- Joins two belts in a robot's wrist drive: it takes 3:1 from a 16-tooth motor pulley and drives a 32-tooth wheel at 2:1.
- Datum: the pulley's outer face, depths inward.
- Belts of 3 mm pitch: one 6 mm wide, centred at 5 mm, loads the pulley with up to 90 N; one 9 mm wide, centred at 15 mm, with up to 200 N. They pull in opposite directions.
- The 32-tooth wheel has flanges on both sides.
- It turns on a fixed stud: 4 mm across from 2 to 14 mm deep, then 5.5 mm across up to a fixed flange at 20.7 mm.
- A cover closes the outer face, with a spigot 19.6 mm across and 2 mm high. Two 2.2 mm tapping screws hold it, 7 mm either side of the axis; their tips reach 6.5 mm deep.
- Room: a pocket 51 mm across, its floor at 21.5 mm, or at 18.5 mm where it lies more than 13 mm from the axis toward the motor.
- Indoor use, no lubrication; 100 a year.

The two ratios fix the teeth: 48 on the large wheel and 16 on the small one. No stock pulley combines them, and a mould isn't worth it for 100 a year, so both are printed in one piece of solid PETG. It is printed on its face, so each tooth is a continuous outline.

The opposed belts try to tilt the pulley. Three 684 bearings side by side fill the stud's 12 mm journal and resist that. Their seat is bored after printing, and 1.5 mm of plastic remains between it and the small wheel's grooves.

Flanges 49 and 46.5 mm across guide the narrow belt. The second also stops the wide belt on one side. The small wheel's other end is open, since the driven wheel's flanges keep that belt in line.

Behind the bearings the hole is 6.5 mm, clear of the 5.5 mm stud. The face has a 20 mm recess for the cover's spigot and two 1.9 mm pilot holes for its screws.

The model, in build123d:

```python
"""Step pulley. The large pulley of the first pitch belt and the pinion of the second; its face lies on z = 0."""

import math
from typing import NamedTuple
from build123d import *

PITCH = 42
PILOT = {2.2: 1.9, 2.9: 2.5}  # for screws that form their own thread
LEAD_IN = 0.5  # chamfer on shafts and seats
PRESS = 0.08  # a bearing in a bored print; shafts in prints are also knurled and pressed in warm
BEARINGS = {  # bore, outside, width, outside of the inner ring
    "6805": (25, 37, 7, 28.8), "6804": (20, 32, 7, 23.8), "6803": (17, 26, 5, 19.9), "6802": (15, 24, 5, 17.9),
    "608": (8, 22, 7, 12.5), "688": (8, 16, 5, 10.6), "684": (4, 9, 4, 5.6)}
STEP_X = 48.9
STEP_R = 24.5
STEP_COVER = (19.6, 2)
STEP_SCREW_R = 7
STUD = [(14, 1.4), (5.5, 6.7), (4, 12), (3.2, 0.7), (4, 1.3)]


class ToothForm(NamedTuple):
    pitch: float
    land: float  # pitch line to the pulley's tips
    back: float  # pitch line to the belt's back
    groove_r: float
    groove_depth: float


class Pulley(NamedTuple):
    form: ToothForm
    teeth: int
    bore: float
    hub_d: float
    hub_l: float
    flange_d: float
    flange_t: float
    face: float
    screw: float

    @property
    def belt_z(self):
        return self.hub_l + self.flange_t + self.face / 2


HTD3 = ToothForm(3, 0.38, 0.8, 0.95, 1.28)
PITCH_PULLEY = Pulley(HTD3, 32, 8, 18, 7, 34, 1, 10, 3)
STEP_TEETH = (48, 16)
IDLER_D = 30
ADD = Mode.ADD
CUT = Mode.SUBTRACT
DOWN = (Align.CENTER, Align.CENTER, Align.MAX)
Z = Vector(0, 0, 1)


def facing(at, way, x_dir=None):
    """A place whose z points along way."""
    return Location(Plane(at, x_dir=x_dir, z_dir=way))


def length(steps):
    return sum(step for _, step in steps)


def rod_z(d, zs, spots=((0, 0),), mode=ADD):
    with Locations(*[(x, y, sum(zs) / 2) for x, y in spots]):
        Cylinder(d / 2, abs(zs[1] - zs[0]), mode=mode)


def seat(place, d, depth):
    """A bore with a lead-in, going down from a place."""
    with Locations(place):
        Cylinder(d / 2, depth, align=DOWN, mode=CUT)
        Cone(d / 2, d / 2 + LEAD_IN, LEAD_IN, align=DOWN, mode=CUT)


def bearing_seat(place, size, count=1):
    _, outside, width, _ = BEARINGS[size]
    seat(place, outside - PRESS, count * width)


def shaft_outline(steps, edge=LEAD_IN):
    """(radius, z) along a stepped shaft; only its two ends are chamfered."""
    radii, points, z = [0, *(d / 2 for d, _ in steps), 0], [], 0
    for k, (d, step) in enumerate(steps):
        r = d / 2
        start, end = (edge if r - other > 1.5 * edge and not other else 0 for other in (radii[k], radii[k + 2]))
        points += [(r - start, z), (r, z + start)][not start:] + [(r, z + step - end), (r - end, z + step)][:1 + bool(end)]
        z += step
    return points


def turn(steps, bore=0, edge=LEAD_IN):
    """Revolves a stepped shaft about z; a bore runs through and is chamfered for the cables."""
    r, top = bore / 2, length(steps)
    inside = [(r + edge, top), (r, top - edge), (r, edge), (r + edge, 0)] if bore else [(0, top), (0, 0)]
    with BuildSketch(Plane.XZ, mode=Mode.PRIVATE) as half:
        Polygon(*shaft_outline(steps, edge), *inside, align=None)
    revolve(half.sketch, Axis.Z)


def pitch_radius(form, teeth):
    return teeth * form.pitch / (2 * math.pi)


def teeth(place, form, count, width):
    """A toothed wheel on a place, with a groove on its x axis."""
    tips = pitch_radius(form, count) - form.land
    with BuildSketch(place, mode=Mode.PRIVATE) as wheel:
        Circle(tips)
        with PolarLocations(tips - form.groove_depth + form.groove_r, count):
            Circle(form.groove_r, mode=CUT)
    extrude(wheel.sketch, amount=width)


class Belt:
    """A toothed belt anticlockwise round wheels (u, v, teeth); 0 teeth is an idler on its back. A groove of the first wheel lies at turn."""

    def __init__(self, form, width, wheels, turn=0):
        self.form, self.width = form, width
        self.centres = [complex(u, v) for u, v, _ in wheels]
        self.radii = [pitch_radius(form, n) if n else -IDLER_D / 2 - form.back for _, _, n in wheels]
        self.leave, self.spans = [], []  # the outward direction and the length of the run from each wheel
        for k in range(len(wheels)):
            j = (k + 1) % len(wheels)
            line, drop = self.centres[j] - self.centres[k], self.radii[k] - self.radii[j]
            self.leave.append(math.atan2(line.imag, line.real) - math.acos(drop / abs(line)))
            self.spans.append(math.sqrt(abs(line) ** 2 - drop ** 2))
        self.wraps = [abs(r) * ((self.leave[k] - self.leave[k - 1]) * math.copysign(1, r) % math.tau) for k, r in enumerate(self.radii)]
        self.length = sum(self.spans) + sum(self.wraps)
        self.count = round(self.length / form.pitch)
        self.first = (math.radians(turn) - self.leave[-1]) * self.radii[0] % form.pitch  # the first tooth along the belt

    def point(self, s, out):
        """The point s along the pitch line, moved outward by out."""
        s %= self.length
        for k, (centre, r) in enumerate(zip(self.centres, self.radii)):
            angle, ahead = self.leave[k - 1] + min(s, self.wraps[k]) / r, max(s - self.wraps[k], 0)
            if ahead <= self.spans[k] + 1e-9:
                p = centre + complex(r + out, ahead) * complex(math.cos(angle), math.sin(angle))
                return p.real, p.imag
            s = ahead - self.spans[k]

    def turn(self, k):
        """The angle at which wheel k has a groove: the one nearest to straight up."""
        ahead = (self.first - sum(self.spans[:k]) - sum(self.wraps[:k])) % (self.length / self.count)
        step = math.degrees(self.form.pitch / self.radii[k])
        return 90 + (math.degrees(self.leave[k - 1] + ahead / self.radii[k]) - 90 + step / 2) % step - step / 2


PITCH_BELT = Belt(HTD3, 9, [(0, 0, PITCH_PULLEY.teeth), (STEP_X, 0, STEP_TEETH[1])], -90 - PITCH)


def pair(spot):
    return [(-spot[0], spot[1]), spot]


large, small = STEP_TEETH
with BuildPart() as pulley:
    rod_z(2 * STEP_R, (0, 1.5))
    teeth(Pos(0, 0, 1.5), HTD3, large, 7)
    rod_z(2 * STEP_R - 2.5, (8.5, 9.5))
    teeth(Pos(0, 0, 9.5), HTD3, small, PITCH_BELT.width + 1.5)
    rod_z(STEP_COVER[0] + 0.4, (0, STEP_COVER[1]), mode=CUT)
    bearing_seat(facing((0, 0, STEP_COVER[1]), -Z), "684", 3)
    rod_z(STUD[1][0] + 1, (0, 20), mode=CUT)
    rod_z(PILOT[2.2], (STEP_COVER[1], 7.5), pair((STEP_SCREW_R, 0)), CUT)

result = pulley.part
```
